- Holds the rear end of a small DC motor above a toy's deck, together with the motor's electrical socket.
- Datum: the motor's axis, 7.95 mm above the deck.
- Motor boss: 10 mm diameter, 2.3 mm long, with a flat 3.55 mm below the axis. The front boss is round, so turning must be stopped here.
- Socket: 5.9 mm wide, 4.5 mm high, centred 9.3 mm above the axis, its back against the motor. A child pushes a plug into it.
- Deck: 2.5 mm thick, with a slot 8.2 mm long and 2.9 mm wide, its middle 2.8 mm ahead of the axis.
- A 2.3 mm tapping screw rises through the slot's middle to 2.5 mm above the deck.
- A turning axle passes overhead, and its 5 mm collar slides across above the board when the axle is put in: stay below 22.3 mm above the deck.
- Torque: 22 mN m at the wheels over a 5.8 ratio, 3.8 mN m.
- 20,000 a year.

One upright board can grip both items, so I cut it by laser from 2.5 mm plywood and leave it bare.

The lower opening copies the flatted boss 0.1 mm small, so the motor presses in and the flat takes the 3.8 mN m. The upper opening grips the socket with the same 0.1 mm, and the motor behind it takes the push of the plug. About 2 mm of wood remains between the openings and above the socket, which makes the board 21.5 mm high, clear of the axle and its collar. It is 20 mm wide.

The tenon is offset 2.8 mm forward to meet the deck's slot. It is 8 mm wide and 2.2 mm long, so the screw draws the shoulders down on the deck, and that sets the motor's height.

The screw cuts its thread in a 1.6 mm slit. A laser cannot cut a blind pilot hole, so the slit runs through the sheet and shows at the foot. It stops 3 mm above the deck, just past the screw's tip, leaving 1.4 mm of wood under the boss.

The part in CadQuery (millimetres):

```python
"""Rear motor support. It seats the motor's flatted rear boss and the socket.

The origin lies on the deck, 7.95 under the motor's axis; y points up, -x forward and z toward the motor.
"""

import math
import cadquery as cq

PLY = 2.5  # the shop sets this to each batch of sheet as measured
TENON = 8
TENON_L = PLY - 0.3  # ends under the face, so that the screw pulls the shoulder home
SLIT_W, SLIT_L = 1.6, 7.5
CORNER = 2.5
WHEEL_D = 100
AXLE_Z = WHEEL_D / 2
MODULE = 0.5
PINION_TEETH = 10
GEAR_TEETH = 58
PINION_SHIFT = 0.3  # against undercut
MESH_ROOM = 0.05  # the teeth run from 0.2 under these centres to 0.2 over; the axle's play takes 0.1 of that each way
CENTRES = MODULE * ((PINION_TEETH + GEAR_TEETH) / 2 + PINION_SHIFT) + MESH_ROOM
LEAD_IN = 0.3
MOTOR_FLATS = 15.1
MESH_ANGLE = 11  # the motor lies this far behind the plumb line from the axle
MOTOR_Y = CENTRES * math.sin(math.radians(MESH_ANGLE))
MOTOR_Z = AXLE_Z - CENTRES * math.cos(math.radians(MESH_ANGLE))
MOTOR_TAIL_D = 10
MOTOR_TAIL_FLAT = 3.55
CAN_GAP = 0.4  # to the floor: only the two supports set the motor's height
FLOOR_Z = MOTOR_Z - MOTOR_FLATS / 2 - CAN_GAP
SUPPORT_W = 20
REAR_SUPPORT_H = 21.5
SEAT_PRESS = 0.1  # on the motor's bosses and on the socket
HOLDER_Y = 0.5
SEAT_T = 2
SOCKET_W = 5.9
SOCKET_T = 4.5
SOCKET_RISE = 9.3  # above the motor's shaft


def slit_tenon(width=TENON, slits=(0,), length=TENON_L, slit_l=SLIT_L):
    """A tenon that points to +y from its shoulder at y = 0, and the slits that its screws cut into."""
    tenon = (
        cq.Workplane("XY")
        .box(width, length, PLY, centered=(True, False, False))
        .edges("|Z and >Y")
        .chamfer(LEAD_IN)
    )
    cuts = (
        cq.Workplane("XY")
        .pushPoints([(x, PLY - slit_l / 2) for x in slits])
        .rect(SLIT_W, slit_l)
        .extrude(PLY)
    )
    return tenon, cuts


def motor_support(openings, height):
    """The openings are drawn about the motor's axis."""
    tenon, slit = [
        shape.rotate((0, 0, 0), (0, 0, 1), 180).translate((HOLDER_Y - MOTOR_Y, 0, 0))
        for shape in slit_tenon(slit_l=SLIT_L - SEAT_T)
    ]
    return (
        cq.Workplane("XY")
        .box(SUPPORT_W, height, PLY, centered=(True, False, False))
        .edges("|Z and >Y")
        .fillet(CORNER)
        .union(tenon)
        .cut(slit)  # the laser cuts no blind pilot, so the slit shows at the support's foot
        .cut(openings.translate((0, MOTOR_Z - FLOOR_Z, 0)))
    )


def tail_outline(play=0):
    """The flatted boss at the back of a 130 motor."""
    below_flat = (
        cq.Workplane("XY")
        .center(0, -MOTOR_TAIL_FLAT - play / 2 - MOTOR_TAIL_D / 2)
        .rect(MOTOR_TAIL_D, MOTOR_TAIL_D)
        .extrude(PLY)
    )
    return cq.Workplane("XY").circle((MOTOR_TAIL_D + play) / 2).extrude(PLY).cut(below_flat)


tail = tail_outline(-SEAT_PRESS)
socket = (
    cq.Workplane("XY")
    .center(0, SOCKET_RISE)
    .rect(SOCKET_W - SEAT_PRESS, SOCKET_T - SEAT_PRESS)
    .extrude(PLY)
)
openings = tail.union(socket)

result = motor_support(openings, REAR_SUPPORT_H)
```
